Two of these hang from the top plate of a heat sealer's press and guide a crosshead on oiled bronze bushes of 10 mm bore, so 3,000 are needed a year. The top plate is 8 mm thick and has an 8.0 mm hole for one of them and an 8.4 mm hole for the other, which is aligned before it is tightened from above. Measured down from the plate's underside, the 16 mm long bush has its top at 16 mm when raised and travels 55 mm, the part itself must stop it at both ends against its half of the motor's 260 N, and the hot head's upper face comes up to 99 mm.

Bronze bushes need a hard, smooth, round shaft. Hardened 10 mm shaft is bought in that state, and only its ends and grooves are turned.

The upper end is a 7.98 mm spigot, which locates in the 8.0 mm hole and has room to move in the 8.4 mm one, so one part serves both sides. It is 7.5 mm long, 0.5 mm less than the plate, so the screw's washer clamps the plate against the shoulder. An undercut to 7.6 mm lets the shoulder sit flat. Round the M5 thread it leaves 25.7 mm², where the stop's load adds at most 130 / 25.7 = 5 MPa to the stress from the tightened screw.

Two grooves, 8 mm in diameter and 1.1 mm wide, take 1 mm retaining clips as end stops. They are 72 mm apart: 16 of bush, 55 of travel and 1 of clip. The rod ends 91 mm below the plate, 8 mm clear of the raised head. Chamfers of 0.5 mm lead it into bush and hole.

The part in OpenSCAD (millimetres):

```openscad
// Guide rod.

$fn = 96;

PLATEN = [114, 80, 14];
PLATEN_Z = 166;
LIFT = 55;
SPACER_H = 10;
SHIELD_T = 1;
PRESSURE_PLATE = [116, 80, 8];
SHOULDER_L = 80;
ROD_D = 10;
BUSH_L = 16;
BUSH_FLANGE = 3;
BRIDGE_Z = 298;
ROD_TAP = 12;
SPIGOT_D = 8;
SPIGOT_L = 7.5;
SPIGOT_PLAY = 0.02;
RELIEF = 0.4;
PLATEN_TOP = PLATEN_Z + PLATEN[2];
SHIELD_Z = PLATEN_TOP + SPACER_H;
SEAT_Z = SHIELD_Z + SHIELD_T + PRESSURE_PLATE[2];
HEAD_Z = SEAT_Z + SHOULDER_L;
GROOVE_D = 8;  // DIN 6799
GROOVE_W = 1.1;
CLIPS = [HEAD_Z + BUSH_FLANGE, HEAD_Z + BUSH_FLANGE - BUSH_L - LIFT - 1];
GROOVES = [for (z = CLIPS) BRIDGE_Z - z - 0.5];
ROD_L = GROOVES[1] + 3.5;
CHAMFER = 0.5;
TAP_D = 5;
eps = 0.01;

// Outline of a clip groove, z below the shoulder, from its low side up.
function groove(z) = [
    [ROD_D / 2, -z - GROOVE_W / 2],
    [GROOVE_D / 2, -z - GROOVE_W / 2],
    [GROOVE_D / 2, -z + GROOVE_W / 2],
    [ROD_D / 2, -z + GROOVE_W / 2]
];

// A round body from its (radius, height) outline.
module turned(profile) {
    rotate_extrude()
        polygon(profile);
}

module rod() {
    spigot_r = (SPIGOT_D - SPIGOT_PLAY) / 2;
    relief_r = (SPIGOT_D - RELIEF) / 2;

    difference() {
        turned(concat(
            [
                [0, -ROD_L],
                [ROD_D / 2 - CHAMFER, -ROD_L],
                [ROD_D / 2, -ROD_L + CHAMFER]
            ],
            groove(GROOVES[1]),
            groove(GROOVES[0]),
            [
                [ROD_D / 2, 0],
                [relief_r, 0],
                [relief_r, GROOVE_W],
                [spigot_r, GROOVE_W],
                [spigot_r, SPIGOT_L - CHAMFER],
                [spigot_r - CHAMFER, SPIGOT_L],
                [0, SPIGOT_L]
            ]
        ));

        // Tapped hole in the spigot's end
        translate([0, 0, SPIGOT_L - ROD_TAP])
            cylinder(d = TAP_D, h = ROD_TAP + eps);
    }
}

rod();
```
